Seal a round 6.3 mm motor lead where it passes the wall of a plastic cap. A separate clamp takes any pull on the lead, so sealing against dust and splashes is the only task.

Datum: the cap's rim plane, at the outer foot of the wall; distances run inward. The opening is an arch open to the rim, 8.6 mm wide, its half-round centred 4.3 mm above the rim, and the lead runs through that centre. The wall is 2 mm thick and leans inward, so at the top of the arch its inner face is at 2.7 mm. The lead clamp starts at 6.6 mm. A flat rubber gasket closes the rim from below. The piece must not slip out of the cap. It sees oil mist and a warm motor. Yearly need: 3,000.

The piece fills the arch, so it has the same form: a half-round top, upright sides and a flat foot that presses on the gasket. I mould it in NBR, which stands the oil mist.

It is 9.1 mm wide, 0.5 mm more than the opening. Closing the cap squeezes it, and that pressure also shuts its 6.3 mm hole on the lead. The hole needs no tight fit of its own, so the lead threads through easily.

A collar, 10.6 mm wide and 1.5 mm thick, starts 3 mm in, just behind the leaning wall, and keeps the grommet from being drawn outward. The whole is 4.5 mm long and ends 2.1 mm before the clamp. About 1.2 mm of rubber remains under the lead and 1.4 mm above it.

The model, in build123d:

```python
"""Power grommet. Fills the cap's arch; its collar lies behind the wall and keeps it there. It only seals: the separate lead clamp holds the lead."""

from build123d import *

LEAD_IN = 0.5
SQUEEZE = 0.5
LEAD_D = 6.3
CAP_W = 35
CAP_H = 11.7
POWER_LEAD_H = 4.3
GROMMET_W = 8.6
GROMMET_L = 4.5
CAP_WALL = 2


def lead_arch(width):
    with BuildSketch(Plane.YZ) as sketch:
        with Locations((0, POWER_LEAD_H)):
            Circle(width / 2)
        Polygon((-width / 2 - 0.1, 0), (width / 2 + 0.1, 0), (width / 2, POWER_LEAD_H), (-width / 2, POWER_LEAD_H), align=None)
        Rectangle(CAP_W, CAP_H, align=(Align.CENTER, Align.MAX), mode=Mode.SUBTRACT)
    return sketch.sketch


with BuildPart() as grommet:
    extrude(lead_arch(GROMMET_W + SQUEEZE), GROMMET_L, dir=(1, 0, 0))
    extrude(lead_arch(GROMMET_W + CAP_WALL).moved(Pos(GROMMET_L, 0, 0)), CAP_WALL - LEAD_IN, dir=(-1, 0, 0))
    with Locations(Pos(0, 0, POWER_LEAD_H) * Rot(0, 90, 0)):
        Hole(LEAD_D / 2)

result = grommet.part
```
